The floor plate of a quadcopter is 3 mm thick and weakened at its nose by a 12 × 9 mm opening centred at y = 68 and by two camera slots centred at (±10.65, 74.5), in mm from the craft's centre. This piece backs it up from below. Crews may lift the loaded craft, 35 N, by the front edge at y = 81.5. Two M3 screws pass up through both pieces into standoffs at (±13, 65). The floor's nose is 33.6 mm wide, and the ground lies 10.6 mm below it. The craft flies outdoors in dry weather; 3,000 are wanted each year.

The floor is weakened at its nose, so a short doubler there weighs less than a thicker floor throughout. Stiffness goes with the cube of thickness: 2.5 mm under 3 mm adds 15.6 to 27, or 58 %, without any bond between the two.

I rout it from phenolic laminate, which needs no tooling. Its front and sides follow the floor's outline, so that no edge stands out to catch. It stays solid under the two camera slots. The rear edge is a shallow V that runs behind the screws, which pass through 3.2 mm holes with 2.2 mm of laminate outside them. Two rounded windows, 5 × 7 mm, sit either side of the centre line. With the screw heads it hangs about 4 mm below the floor, well clear of the ground.

The model, in OpenSCAD:

```openscad
// Chin plate.

$fn = 96;

M3_HOLE = 3.2;
CHIN_T = 2.5;
NOSE_POST = [13, 65];

eps = 0.01;

NOSE = [[16.8, 68.5, 6], [13.5, 81.5, 3], [7.5, 81.5, 2], [4, 78.5, 3]];

function xy(c) = [c.x, c.y];
function unit(v) = v / norm(v);

// The arc of radius r that rounds corner p between its neighbours a and b.
function fillet(a, p, b, r) =
    let (
        u = unit(a - p),
        v = unit(b - p),
        half = acos(u * v) / 2,
        centre = p + unit(u + v) * r / sin(half),
        start = p + u * r / tan(half) - centre,
        from = atan2(start.y, start.x),
        sweep = sign(cross(v, u)) * (180 - 2 * half),
        steps = ceil($fn * abs(sweep) / 360)
    )
    [for (i = [0:steps])
        let (t = from + sweep * i / steps)
        centre + r * [cos(t), sin(t)]];

// The corners of a right half, from its rear to its front, and their mirror images.
function symmetric(right) = concat(
    right,
    [for (i = [len(right) - 1:-1:0])
        let (c = right[i])
        if (c.x != 0) [-c.x, c.y, c[2]]]
);

// A flat face through corners [x, y, radius], anticlockwise.
module outline(corners) {
    n = len(corners);
    polygon([
        for (i = [0:n - 1])
            each fillet(
                xy(corners[(i + n - 1) % n]),
                xy(corners[i]),
                xy(corners[(i + 1) % n]),
                corners[i][2]
            )
    ]);
}

module pairs(place) {
    for (side = [1, -1])
        translate([side * place.x, place.y])
            children();
}

module rounded_rectangle(size, r) {
    offset(r = r)
        square([size.x - 2 * r, size.y - 2 * r], center = true);
}

difference() {
    linear_extrude(height = CHIN_T)
        difference() {
            outline(symmetric(concat([[0, 65, 6], [16.8, 58, 4]], NOSE)));
            pairs([4, 71.5])
                rounded_rectangle([5, 7], 1.5);
        }
    pairs(NOSE_POST)
        translate([0, 0, -eps])
            cylinder(h = CHIN_T + 2 * eps, r = M3_HOLE / 2);
}
```
